Under each rotor of a drone, a hollow metal mount holds a motor controller. This part closes the mount from below and keeps the controller pressed up against a soft heat pad. The datum is the mount's rim: x runs along it from the inner end, y across from the centre line.

- Tapped M2.5 bosses in the rim at (7.5, ±10) and (66, 12.3).
- The mount's side walls lie between 15.5 and 16.7 mm from the centre line. At the inner end each side slants in at 40° to the centre line, from x = 8 down.
- With the pad at its free thickness of 1.5 mm, the board's underside is 11.45 mm above the rim at x = 0, and comes 0.096 mm closer with each mm of x. It is bare round (23, ±4.5) and (46, ±4.5).
- Beyond x = 70 the mount must stay open for the motor's screws and leads.
- Up to x = 1.5 the sleeve that holds the drone's arm stands below the rim.
- Warm, shaken and dusty; it must not conduct.
- 8,000 a year.

The controller needs steady pressure on its pad, and the cover is the only part below it. So the cover is to do both jobs, as one moulding in PA6-GF30, which stays stiff when warm and insulates.

It is a 1.5 mm plate from x = 3.5 to 69.5 mm and 33.2 mm wide, just inside the mount's outer edge. Four posts rise from it to the bare spots on the board. They taper from 2.4 mm for release. Because the board is tilted against the rim, they are cut off parallel to its underside: about 9.7 mm high at x = 23 and 7.5 mm at x = 46. With equal posts, only one pair would touch.

All four reach 0.5 mm past the place where the board lies under the unsqueezed pad. Posts that ended just there, about 9.2 and 7.0 mm high, would touch the board but not press. With the longer ones, the thin plate bows a little between its screws and acts as their spring.

Two ribs, 42 mm long and 1.5 mm high, drop in between the mount's walls with about 0.4 mm of play and place the cover before its screws go in. The three screw holes are 2.7 mm and come from the mould, as they lie in its direction of opening.

The part in build123d (millimetres):

```python
"""Controller cover. Closes the mount from below, and holds the controller up by four posts; z = 0 lies on the mount's rim."""

from build123d import *

DRAFT = 1.0
CLEAR = {1.6: 1.7, 2: 2.2, 2.5: 2.7, 3: 3.2}  # clearance holes, ISO 273 fine
LOW = (Align.CENTER, Align.CENTER, Align.MIN)
MOUNT_PLAN = [(-81, 10.3), (-73, 17), (14, 17), (28, 11)]
MOUNT_ROOM = [(-78.5, 8.5), (-72, 15.2), (13, 15.2), (17, 13)]
MOUNT_DEPTH = 16.5
MOUNT_SLOPE = 5.5
MOUNT_TOP_T = 2
COVER_T, COVER_FROM, COVER_TO = 1.5, 3.5, 69.5  # along the mount's sloping rim
COVER_SCREWS = [(7.5, 10), (7.5, -10), (66, 12.3)]
COVER_POSTS, COVER_POST_Y, COVER_POST_D = (23, 46), 4.5, 2.4  # hold the controller up against its heat pad
COVER_PRESS = 0.5  # the posts reach this far past the board's underside under the unsqueezed pad, so that the plate bows and presses
MOUNT_RIM = Pos(MOUNT_PLAN[0][0], 0, -MOUNT_DEPTH) * Rot(0, -MOUNT_SLOPE, 0)
ESC_SIZE = (50, 27, 1.6)
HEAT_PAD = (*ESC_SIZE[:2], 1.5)  # covers the whole board; 1.5 thick before it is squeezed
ESC_Z = -MOUNT_TOP_T - HEAT_PAD[2]


def both_sides(points):
    """An outline that is symmetric about x, from its upper half."""
    return [(x, -y) for x, y in points] + points[::-1]


def outline(points, radius=0):
    """A polygon, with its corners rounded."""
    area = sum(a[0] * b[1] - a[1] * b[0] for a, b in zip(points, points[1:] + points[:1]))
    with BuildSketch() as sketch:
        Polygon(*(points if area > 0 else points[::-1]), align=None)
        if radius:
            fillet(sketch.vertices(), radius)
    return sketch.sketch


def drafted(sketch, height, angle=DRAFT):
    """The sketch raised by height, with draft on all of its walls; a negative angle opens it upward."""
    solids = []
    for island in sketch.faces():
        with BuildPart() as prism:
            extrude(island, amount=height, dir=(0, 0, 1))
            draft([face for face in prism.faces() if abs(face.normal_at().Z) < 0.01], Plane.XY, angle)
        solids += prism.solids()
    return Part(solids)


flare = MOUNT_PLAN[1][0] - MOUNT_PLAN[0][0]
half = MOUNT_PLAN[1][1] - 0.4
with BuildPart() as cover:
    with Locations(Rot(180, 0, 0)):
        add(drafted(outline(both_sides([(COVER_FROM, half - flare + COVER_FROM), (flare, half), (COVER_TO, half)]), 1.5), COVER_T, 3 * DRAFT))
    with BuildSketch():  # two ribs locate it between the mount's walls
        with Locations(((COVER_FROM + COVER_TO) / 2, 0)), GridLocations(0, 2 * MOUNT_ROOM[1][1] - 1.4, 1, 2):
            SlotOverall(42, 1.2)
    extrude(amount=1.5, taper=2 * DRAFT)
    with Locations(*[(x, side * COVER_POST_Y) for x in COVER_POSTS for side in (-1, 1)]):
        Cone(COVER_POST_D / 2, COVER_POST_D / 2 - 0.4, MOUNT_DEPTH, align=LOW)
    split(bisect_by=Plane(MOUNT_RIM.inverse()).offset(ESC_Z - ESC_SIZE[2] + COVER_PRESS), keep=Keep.BOTTOM)
    with Locations(*COVER_SCREWS):
        Hole(CLEAR[2.5] / 2)

result = cover.part
```
